- Purpose: dark trim that closes the gap between a detector's upper covers and its lower skirt, and hides the edge of the carrier plate.
- Datum: underside of the carrier plate, centred on the detector; y points away from the lift column.
- Detector: 352 mm square, passes down through this part.
- Carrier: 15 mm thick, 410 mm wide, from y = -270 to 205; M5 threads at x ±190, y ±110, for the studs of four hexagon standoffs, 8 mm across flats, which clamp this part and carry the lower skirt.
- Upper covers end at z = 44. Their outline is 468 mm wide, and behind y = -110 it narrows to 420 mm at y = -190. There it steps in to about 400 mm, which it keeps to y = -258, and it ends about 375 mm wide at y = -302.
- Lower skirt begins at z = -4.5.
- A 4 mm sensor lead passes down at x = -190, y = -60.
- Disinfectant, light knocks; flame-retardant.
- Yearly: 150.

I make this as a shallow tray whose floor is clamped under the carrier, so it needs no brackets of its own. It is thermoformed from flame-retardant ABS, grade V-0, with a 3 mm wall, over its inside, because the floor must lie flat against the plate.

The tray is 45 mm high, from z = -3 to 42. That leaves 2 mm to the upper covers and 1.5 mm to the skirt, so neither presses on it. Its upper edge is 474 mm wide, stands outside the covers at the front and sides, and narrows toward the back. It narrows later than the covers do: between about y = -90 and -285 the tray alone would be open at the top on both sides, up to 33 mm wide just behind y = -190, and disinfectant could run in. So each side has a 3 mm ledge of the same ABS inside the wall, flush with the upper edge, from y = -90 to the back corner. It reaches at least 5 mm in under the covers, with the same 2 mm below them. Formed ledges would lock the tray on its tool, so these are routed from sheet and bonded in before painting. The carrier tapers behind y = -130, so the tray still goes up over it from below, with 7 mm to spare beside each ledge. The walls lean by 4° for release, and a 10 mm radius rounds the lower edge.

A 356 mm square window leaves 2 mm round the detector. It is routed after forming, with four 5.5 mm screw holes and a 9 mm hole for the lead. Dark paint finishes it.

The model, in CadQuery:

```python
"""Detector band. The carrier plate's underside, the brief's z = 0, lies at z = 470 here; x and y are the same."""

import cadquery as cq

CLEAR = {5: 5.5}  # ISO 273, medium
WALL = 3
SKIRT_SCREWS = [(-190, -110), (-190, 110), (190, -110), (190, 110)]
DETECTOR_HALF = 176
TOWER_HALF = (203, 163)
TOWER_BACK = -302
BUMPER_LEAD = (-190, -60)
BAND_Z = (467, 512)
BAND_HALF = 237
BAND_LEDGE = [(227, -90), (227, -110), (194, -185), (186, -300), (245, -300), (245, -90)]  # on the +x side: at least 5 in under the covers, and out past the wall, which trims it

half = [(TOWER_HALF[0] - 12, TOWER_BACK + 1), (BAND_HALF + 1, -195), (BAND_HALF + 1, BAND_HALF + 1)]
corners = half + [(-x, y) for x, y in half[::-1]]
outline = (
    cq.Sketch()
    .polygon(corners + corners[:1])
    .vertices(">>Y[1]").fillet(100).reset()
    .vertices(">Y").fillet(76).reset()
    .vertices("<Y").fillet(25).reset()
)

# The form is drawn at its wide top and narrows downwards
top = BAND_Z[1] + 15
band_form = (
    cq.Workplane(cq.Plane(origin=(0, 0, top), xDir=(-1, 0, 0), normal=(0, 0, -1)))
    .placeSketch(outline)
    .extrude(top - BAND_Z[0], taper=4)
    .faces("<Z").edges().fillet(10)
)

# A formed cover, trimmed to its height
above = cq.Workplane("XY", origin=(0, 0, BAND_Z[1])).rect(1000, 1000).extrude(50)
cover = band_form.faces(">Z").shell(-WALL).cut(above)

# The two ledges that are bonded in under the covers
ledges = (
    cq.Workplane("XY", origin=(0, 0, BAND_Z[1] - WALL))
    .polyline(BAND_LEDGE).close()
    .extrude(WALL)
    .mirror("YZ", union=True)
)
cover = cover.union(ledges.intersect(band_form))

floor = cq.Workplane("XY", origin=(0, 0, BAND_Z[0]))
detector_window = (
    floor.rect(2 * (DETECTOR_HALF + 2), 2 * (DETECTOR_HALF + 2))
    .extrude(WALL)
    .edges("|Z").fillet(17)
)
screw_holes = floor.pushPoints(SKIRT_SCREWS).circle(CLEAR[5] / 2).extrude(WALL)
lead_hole = floor.pushPoints([BUMPER_LEAD]).circle(9 / 2).extrude(WALL)

result = cover.cut(detector_window).cut(screw_holes).cut(lead_hole)
```
